The hollow front arm of a laboratory gantry needs an end piece that closes it and steadies the tip of its lead screw.

Take the centre of the arm's end face as datum. The arm is 60 wide and 54 high outside. Its inner floor is 24 mm below the axis and its ceiling 24 above, with 43 mm free between the corner ribs. The screw's 6 mm journal lies on the axis, from 12 to 2 mm inside the end. It runs in a bush 6 x 8 x 8 mm, 8.04 mm outside as supplied. Two 3.4 mm holes pass through the arm's 3 mm floor, 5 mm inside the end and 14 mm either side of centre. The carriage stops 41 mm inside.

The bush sees only side load, since the motor takes the thrust. This end travels at the front of the machine, where hands load racks. Yearly need: 300.

The bush's height above the arm's floor is what matters, so bush bore and seat belong in one piece. I mill it from 6061 and powder-coat the plate only. Tongue, bore and threads are masked: a coat of 0.08 mm under the tongue would lift the bore by as much, and inside the bore it would leave 7.84 mm, too tight for the bush.

An 11 mm plate covers the 60 x 54 mm end. Its outer edges carry a 7 mm bevel, because this is the corner a hand meets. Behind it a tongue 40 mm wide reaches 10 mm into the arm. The tongue sits on the floor, 24 mm below the bore, and stops 0.6 mm short of the ceiling, so the floor alone sets the height.

The bore is 8.0 mm for the 8.04 mm bush and 9 mm deep, with a slightly smaller drilled end behind. The bush fills the first 8 mm, and the journal's tip keeps clear of the bottom.

Two M3 threads in the tongue's underside take screws from below, which leaves the front face plain. Their clearance in the arm lets the cap settle sideways on the journal before it is tightened.

The part in build123d (millimetres):

```python
"""Arm cap."""

from collections import namedtuple
from build123d import *

X, Y, Z = Vector(1, 0, 0), Vector(0, 1, 0), Vector(0, 0, 1)
CUT, BOTH = Mode.SUBTRACT, (-1, 1)
UNF = 6.35  # 1/4-28 flat-bottom port
PITCH = {3: 0.5, 4: 0.7, 5: 0.8, 6: 1, UNF: 0.907, 8: 1.25, 12: 1.5}
CORE = {3: 2.5, 4: 3.3, 5: 4.2, 6: 5, UNF: 5.5, 8: 6.8, 12: 10.5}
HEADS = {"ISO4762": {3: (5.5, 3), 4: (7, 4), 5: (8.5, 5), 6: (10, 6)}, "ISO7045": {3: (5.6, 2.4), 4: (8, 3.1)},
         "ISO7380": {3: (5.7, 1.65), 4: (7.6, 2.2)}, "TAPPING": {3.5: (6.6, 2.9)}}
BASE_T = 4
DECK = 48
SHEET = 2
CAB_W = 142
SEAM = 304
SIDE, INSIDE = CAB_W / 2, CAB_W / 2 - SHEET
NOSE = 529
COVER_T = 4
COVER_FLOOR = 10
BOARD_SIZE, BOARD_HOLES, STANDOFF_H = (200, 130, 1.6), (94, 118), 10
BEAM_L = 694
BEAM_H = 136
BEAM_BACK = 8
BEAM_T = 4
BEAM_PORTS = (44, 82, 94)  # middle and pitches
UPRIGHT = (132, 30, 282)
ARM_L, ARM_W, ARM_H, ARM_T, ARM_SEAT = 464, 60, 54, 3, -24
CARRIAGE_L = 63
CARRIAGE_H = 76
PLATE_T = 6
X_SCREW = 32
CHAIN_R = 25
CHAIN_AT = (20, 350)
Y_CARRIAGE_L = 62
Y_CARRIAGE_SIDE = 20
CLAMP_FACE = 40
CLAMP_H = 46
JAW_T = 6
CAP_T, CAP_BEVEL, CAP_BOSS = 11, 7, 10
Y_RANGE = (-4, 336)
HEIGHT_RANGE = (-158, 1)
NUT_FLANGE = 4
END_BUSH = (6, 8, 8)
STATION_Y = Y_RANGE[0] + 2  # rinse well and ports lie short of the stop
Guide = namedtuple("Guide", "width height top block_w block_l")
WIDE_21, WIDE_12 = Guide(37, 11, 21, 68, 59), Guide(24, 8.5, 14, 40, 60)
NEMA17, NEMA23 = (42.3, 31, 22), (56.4, 47.14, 38.1)  # face, hole pitch, pilot
COLUMN_D, COLUMN_W, COLUMN_H, COLUMN_T, END_T = 72, 52, 324, 4, 5
SLOT_Y = -3
BELT_X = -4
BELT_Y = 10.5
DRIVE_Z = 50
IDLER_Z = 303.5
PULLEY_D = 13.6
BELT_T = 1.2
BELT_PLATE = (18.6, 19, 5)
BELT_BACK = BELT_X + PULLEY_D / 2 + BELT_T
SLIDE_Z = 229
SLIDE_FRONT = 29
HOLDER_X = (40, 61)
HOLDER_H = 40
PROBE_AT = (47, -11)
BOX_BACK = -57
THIN = 1.5
PLATE_BACK = -15
PLATE_Z = (-240, 60)
EAR_T = 6
THRUST_H = 5
FINGER_TOP = -109
FINGER_H = 8
PUMP_SCREW, PUMP_RAIL_Y, SHELF, ANGLE = -42, 32, -192, (50, 30, 5, 68)
INJECTOR_D = 165
INJECTOR_W = 190
INJECTOR_LIP = 14
INJECTOR_VALVE = (44, 40)
BAR_T = 12
CAB = Pos(7, 83, DECK)
BEAM = CAB * Pos(41, SIDE, 208)
POST = Pos(81, BEAM.position.Y + BEAM_L, DECK)
ARM = BEAM * Pos(WIDE_21.top + CARRIAGE_L + PLATE_T, 42, 0)
CARRIAGE = ARM * Pos(56, 0, 0)
COLUMN = CARRIAGE * Pos(0, CLAMP_FACE + COLUMN_W / 2, -24)
SLIDE = COLUMN * Pos(0, 0, SLIDE_Z)
CAP = COLUMN * Pos(0, 0, COLUMN_H)
PROBE = SLIDE * Pos(*PROBE_AT, 0)
PUMP = CAB * Pos(NOSE - COVER_T + 1, 0, 254)
PUMP_SLIDE = PUMP * Pos(PUMP_SCREW, 0, FINGER_TOP - FINGER_H)
RINSE = Pos(PROBE.position.X + STATION_Y, 362, DECK + SHEET)
INJECTOR = Pos(107.5, 743, DECK)
BAR = Pos(RINSE.position.X, POST.position.Y, 163)


def on(origin, way, *points):
    """Places at points of a sub-assembly, their z pointing out of the face."""
    return [origin * Plane(p, Y if abs(way.X) > 0.5 else X, way).location for p in points]


def grid(place, dx, dy, nx=2, ny=2):
    return [place * Pos((i - (nx - 1) / 2) * dx, (j - (ny - 1) / 2) * dy) for i in range(nx) for j in range(ny)]


FLIP = Rot(180, 0, 0)
[X_RAIL] = on(BEAM, X, (0, BEAM_L / 2, 0))
[X_BLOCK] = on(BEAM, X, (0, ARM.position.Y - BEAM.position.Y, 0))
[X_MOTOR] = on(BEAM, Y, (X_SCREW, -SHEET, 0))
[X_NUT] = on(BEAM, Y, (X_SCREW, ARM.position.Y - BEAM.position.Y + ARM_W / 2, 0))
[X_BEARING] = on(BEAM, Y, (X_SCREW, BEAM_L + UPRIGHT[1], 0))
[Y_RAIL], [Y_BLOCK] = on(ARM, Y, (222, ARM_SEAT, 0)), on(CARRIAGE, Y, (0, ARM_SEAT, 0))
[Y_MOTOR], [Y_NUT] = on(ARM, X, (-PLATE_T, 0, 0)), on(CARRIAGE, -X, (-Y_CARRIAGE_L / 2, 0, 0))
[Y_BUSH] = on(ARM, -X, (ARM_L - CAP_BOSS, 0, 0))
[Z_MOTOR, IDLER] = on(COLUMN, -Y, (BELT_X, COLUMN_W / 2, DRIVE_Z), (BELT_X, COLUMN_W / 2 - COLUMN_T, IDLER_Z))
[BELT_CLAMP] = on(SLIDE, -X, (BELT_BACK, BELT_Y, 40))
PUMP_RAIL, PUMP_BLOCK = [p * Rot(0, 0, 90) for p in on(PUMP, -X, (PLATE_BACK, PUMP_RAIL_Y, -125), (PLATE_BACK, PUMP_RAIL_Y, FINGER_TOP - FINGER_H + 20))]
PUMP_MOTOR, PUMP_NUT = PUMP * Pos(PUMP_SCREW, 0, SHELF - ANGLE[2]), PUMP_SLIDE * Pos(0, 0, WIDE_12.block_w) * Rot(0, 0, 55)
VALVE_MOTOR, ROTOR = on(PUMP, X, (PLATE_BACK, 0, 0), (THRUST_H / 2, 0, 0))
BOARD, SUPPLY = on(CAB, -Y, (270, SIDE - STANDOFF_H, 110), (270, INSIDE, 237))  # the supply hangs on the wall, high above spills
CHAIN_ENDS = [BEAM * Pos(*CHAIN_AT, BEAM_T - BEAM_H / 2),
              BEAM * Pos(CHAIN_AT[0] + 2 * CHAIN_R, ARM.position.Y - BEAM.position.Y + 4, -CARRIAGE_H / 2) * Rot(0, 180, 0)]
[CONDUIT_CLIP] = on(BEAM, -X, (-BEAM_BACK, 398, 35))
[Z_SENSOR], [PUMP_SENSOR] = on(COLUMN, X, (COLUMN_T - COLUMN_D / 2, -6, 278)), on(PUMP, -X, (PLATE_BACK, 0, FINGER_TOP + 1.5))
[LAMP], EARTH = on(CAB, X, (NOSE - COVER_T, -29, 314)), CAB * Pos(45, -10, SHEET)
[PUMP_EARTH] = on(PUMP, -X, (PLATE_BACK, -32, -50))
[INJECTION_VALVE] = on(INJECTOR, X, (INJECTOR_D / 2 - SHEET, *INJECTOR_VALVE))
BRACKET = COLUMN * Pos(46, COLUMN_W / 2 + 41, DRIVE_Z)
[BOX_FACE] = on(CAP, -X, (BOX_BACK, 0, -35))
Screws = namedtuple("Screws", "standard d length grip places")
SCREWS = {
    "Chassis screw": Screws("ISO7045", 4, 6, SHEET, grid(CAB * Pos(215, -5, 0), 370, 90)),
    "Side screw": Screws("ISO7045", 4, 8, SHEET, on(CAB, -Y, *[(12.5, -INSIDE, 31 + 112 * k) for k in range(3)])),
    "Cover screw": Screws("ISO7045", 4, 8, SHEET, [p for s in BOTH for p in on(CAB, Y * s, *[(36 + 185 * k, s * INSIDE, SEAM + 8) for k in range(3)])]),
    "Front cover screw": Screws("ISO4762", 4, 16, COVER_FLOOR, grid(CAB * Pos(455, 0, 0), 0, 108, 1)),
    "Lip screw": Screws("TAPPING", 3.5, 9.5, SHEET, on(CAB, Y, (422, INSIDE, 13))),
    "Stud screw": Screws("ISO4762", 5, 12, SHEET, on(CAB, -Y, (52, SIDE, 362), (404, SIDE, 362))),
    "Bond screw": Screws("ISO7045", 4, 8, 0.8, [PUMP_EARTH]),
    "Earth screw": Screws("ISO7045", 4, 8, SHEET + 0.8, [EARTH * Pos(0, 0, -SHEET)]),
    "Board screw": Screws("ISO7045", 3, 6, BOARD_SIZE[2], grid(BOARD, *BOARD_HOLES, 3)),
    "Upright screw": Screws("ISO4762", 6, 16, BASE_T, grid(POST * Pos(0, UPRIGHT[1] / 2) * FLIP, 92, 0, 2, 1)),
    "Beam screw": Screws("ISO4762", 6, 16, SHEET, grid(on(BEAM, -Y, (BEAM_PORTS[0], 0, 0))[0], *BEAM_PORTS[1:])),
    "Beam end screw": Screws("ISO4762", 6, 35, 23, grid(on(BEAM, Y, (BEAM_PORTS[0], BEAM_L, 0))[0], *BEAM_PORTS[1:])),
    "X rail screw": Screws("ISO4762", 4, 12, 5.7, grid(X_RAIL, 50, 22, 13)),
    "X block screw": Screws("ISO4762", 5, 25, 19, grid(X_BLOCK * Pos(0, 0, WIDE_21.top), 29, 60)),
    "X motor screw": Screws("ISO4762", 4, 10, 5, grid(X_MOTOR * FLIP, NEMA23[1], NEMA23[1])),
    "X nut screw": Screws("ISO4762", 3, 10, NUT_FLANGE, grid(X_NUT, 0, 22, 1)),
    "End bearing screw": Screws("ISO7380", 4, 12, 4, grid(X_BEARING, 0, 32, 1)),
    "Chain screw": Screws("ISO7380", 3, 6, 2, [p for end in CHAIN_ENDS for p in grid(end * Pos(0, -30.5), 9, 0, 2, 1)]),
    "Conduit screw": Screws("ISO7045", 4, 6, 1, [CONDUIT_CLIP * Pos(14, 0)]),
    "Arm plate screw": Screws("ISO4762", 4, 16, PLATE_T, grid(Y_MOTOR, 68, 40)),
    "Arm screw": Screws("ISO4762", 4, 20, PLATE_T, grid(on(ARM, -X, (0, 0, 0))[0], 51, 40)),
    "Arm cap screw": Screws("ISO7380", 3, 8, ARM_T, on(ARM, -Z, *[(ARM_L - 5, s * 14, ARM_T - ARM_H / 2) for s in BOTH])),
    "Y rail screw": Screws("ISO4762", 4, 10, 4, grid(Y_RAIL, 40, 0, 10, 1)),
    "Y block screw": Screws("ISO4762", 3, 20, 17, grid(Y_BLOCK * Pos(0, 0, WIDE_12.top), 28, 28)),
    "Y motor screw": Screws("ISO4762", 3, 10, PLATE_T, grid(Y_MOTOR, NEMA17[1], NEMA17[1])),
    "Y nut screw": Screws("ISO4762", 3, 10, NUT_FLANGE, grid(Y_NUT, 0, 22, 1)),
    "Z clamp screw": Screws("ISO4762", 4, 20, 13, grid(on(CARRIAGE, Y, (0, Y_CARRIAGE_SIDE, 0))[0], 46, 12)),
    "Jaw screw": Screws("ISO4762", 4, 16, JAW_T + 1, on(CARRIAGE, X, (COLUMN_D / 2 - 1, 35.5, 0))),
    "Stop screw": Screws("ISO4762", 3, 5, 0, on(CARRIAGE, -Y, (-3, CLAMP_FACE, (CLAMP_H + HEADS["ISO4762"][3][0]) / 2 - HEIGHT_RANGE[0]))),
    "Z motor screw": Screws("ISO4762", 4, 10, 5, grid(Z_MOTOR * FLIP, NEMA23[1], NEMA23[1])),
    "Idler screw": Screws("ISO7380", 4, 8, COLUMN_T, [IDLER * FLIP]),
    "Belt screw": Screws("ISO4762", 3, 10, BELT_PLATE[2], grid(BELT_CLAMP, 13, 0, 2, 1)),
    "Holder screw": Screws("ISO4762", 3, 40, HOLDER_X[1] - SLIDE_FRONT + 0.5, grid(on(SLIDE, X, (SLIDE_FRONT, SLOT_Y, HOLDER_H / 2))[0], 0, 22, 1)),
    "Column cap screw": Screws("ISO7380", 4, 16, END_T + THIN, on(CAP, Z, (-3, -19, 0), (26, 19, 0))),
    "Z foot screw": Screws("ISO7380", 4, 12, 2.5, on(COLUMN, -Z, (-3, -19, 0), (26, 19, 0))),
    "Spring clip screw": Screws("ISO7045", 3, 6, THIN + 0.6, [BOX_FACE * Pos(0, 0, -THIN)]),
    "Bracket screw": Screws("ISO7380", 3, 6, THIN, grid(Z_MOTOR * Pos(0, 0, -41) * FLIP, 0, 32, 1)),
    "Solenoid screw": Screws("ISO7380", 3, 6, THIN, on(BRACKET, -X, (0, -27, -16), (0, -27, 6))),
    "Pump screw": Screws("TAPPING", 3.5, 13, 6, grid(on(PUMP, -X, (PLATE_BACK + 6, 0, sum(PLATE_Z) / 2))[0], 70, 284)),
    "Pump rail screw": Screws("ISO4762", 4, 10, 4, grid(PUMP_RAIL, 40, 0, 3, 1)),
    "Pump block screw": Screws("ISO4762", 3, 12, 9, grid(PUMP_BLOCK * Pos(0, 0, WIDE_12.top), 28, 28)),
    "Pump nut screw": Screws("ISO4762", 3, 10, NUT_FLANGE, grid(PUMP_NUT, 0, 22, 1)),
    "Pump motor screw": Screws("ISO4762", 3, 10, ANGLE[2], grid(PUMP_MOTOR, NEMA17[1], NEMA17[1])),
    "Angle screw": Screws("ISO4762", 4, 12, ANGLE[2], grid(on(PUMP, -X, (PLATE_BACK, 0, SHELF - 22))[0], 54, 0, 2, 1)),
    "Valve motor screw": Screws("ISO4762", 3, 8, 2, grid(VALVE_MOTOR * Rot(0, 0, 90) * FLIP, 50, 0, 2, 1)),
    "Valve screw": Screws("ISO4762", 4, 16, EAR_T, on(PUMP, X, (0, -22.5, 0), (0, 22.5, 0))),
    "Pump sensor screw": Screws("ISO7380", 3, 16, 8, grid(PUMP_SENSOR * Pos(0, -22), 0, 20, 1)),
    "Injector screw": Screws("ISO7045", 4, 6, SHEET, grid(INJECTOR * Pos(-(INJECTOR_D + INJECTOR_LIP) / 2, 0), 0, 150, 1)),
    "Injector cover screw": Screws("ISO7045", 4, 8, SHEET, [p for s in BOTH for p in grid(on(INJECTOR, Y * s, (0, s * (INJECTOR_W / 2 - SHEET), 14))[0], 135, 0, 2, 1)]),
    "Injection valve screw": Screws("ISO7380", 4, 10, 2 * SHEET, grid(INJECTION_VALVE, 0, 44, 1)),
    "Port bar screw": Screws("ISO4762", 5, 40, UPRIGHT[1], on(BAR, Y, (-132, 0, -BAR_T / 2), (-99, 0, -BAR_T / 2))),
}


def span(size):
    return size if isinstance(size, tuple) else (-size / 2, size / 2)


def block(x, y, z, mode=Mode.ADD):
    """Each size is (from, to), or a length about the origin."""
    spans = [span(s) for s in (x, y, z)]
    with Locations(tuple(sum(s) / 2 for s in spans)):
        Box(*[abs(b - a) for a, b in spans], mode=mode)


def boss(d, z, places=(Pos(),), origin=Pos(), mode=Mode.ADD):
    with Locations(*[origin.inverse() * p * Pos(0, 0, sum(z) / 2) for p in places]):
        Cylinder(d / 2, abs(z[1] - z[0]), mode=mode)


def hole(d, z, places=(Pos(),), origin=Pos()):
    boss(d, z, places, origin, CUT)


def thread(d, depth, places=(Pos(),), origin=Pos(), blind=True):
    hole(d, (-depth, 0), places, origin)
    if blind:
        hole(CORE[d], (-depth - 3 * PITCH[d], 0), places, origin)


def tapped(origin, *names, through=None):
    for s in map(SCREWS.get, names):
        thread(s.d, through or s.length - s.grip + 1.5, s.places, origin, not through)


origin = ARM * Pos(ARM_L, 0, 0)
with BuildPart() as part:
    block((0, CAP_T), ARM_W, ARM_H)
    chamfer(part.edges().group_by(Axis.X)[-1], CAP_BEVEL)
    block((-CAP_BOSS, 0), 40, (ARM_T - ARM_H / 2, ARM_H / 2 - ARM_T - 0.6))
    hole(END_BUSH[1], (-9, 0), [Y_BUSH], origin)
    hole(END_BUSH[1] - 0.2, (-10, 0), [Y_BUSH], origin)
    tapped(origin, "Arm cap screw")

result = part.part
```
